- Needed: the lower upright of a robot pedestal, 1,500 a year.
- Below: welded to a 560 mm square floor plate whose top lies 20 mm above the floor.
- Above: butt-welded at 341.5 mm to a short head, which is cut from the same stock as this part and takes over its section.
- The head carries a top plate with four M16 screws on a 335 mm square, centred on the column. Their ends stick out under that plate and must stay clear of the head's outside.
- Loads: 5 kN m bending in work; about 11 kN m bending and 14 kN m twist in a stop crash.
- The robot works at 2 m reach to 0.1 mm, so tilt matters more than strength.
- Painted surroundings, indoor dust and spatter.

Bending, twist and little tilt call for a wide closed section. Square hollow section in S235, rolled to order, needs only two saw cuts, 321.5 mm apart, and welds flat to the floor plate.

I choose 340 mm square with 8 mm walls. A stop crash bends it to about 10 MPa, and 14 kN m of twist gives 14e6 / (2 × 332² × 8) = 8 MPa. Stiffness is the gain: this length tilts by about 0.00004 rad, or 0.08 mm at 2 m, and only at the full 5 kN m.

The 36 mm corner radius matters for the head. Each M16 screw stands at 167.5 mm both ways, just outside the rounded corner, with 3.4 mm of air. A 20 mm radius would put the corner in the screw's way. There are no holes, so the tube stays closed all round.

The model, in OpenSCAD:

```openscad
// Column. Its lower end is at z = 0, which is the floor plate's top, 20 mm above the floor.

$fn = 96;

PEDESTAL_H = 600;
PLATE_T = 20;
COLUMN = 340;
COLUMN_WALL = 8;
COLUMN_R = 36;
TOP_T = 18.5;  // the top plate is faced to this after it is welded to the column's head
COLUMN_HEAD_L = 240;
COLUMN_L = PEDESTAL_H - PLATE_T - TOP_T - COLUMN_HEAD_L;

module rounded_square(size, r) {
    offset(r = r)
        square(size - 2 * r, center = true);
}

linear_extrude(height = COLUMN_L)
    difference() {
        rounded_square(COLUMN, COLUMN_R);
        rounded_square(COLUMN - 2 * COLUMN_WALL, COLUMN_R - COLUMN_WALL);
    }
```
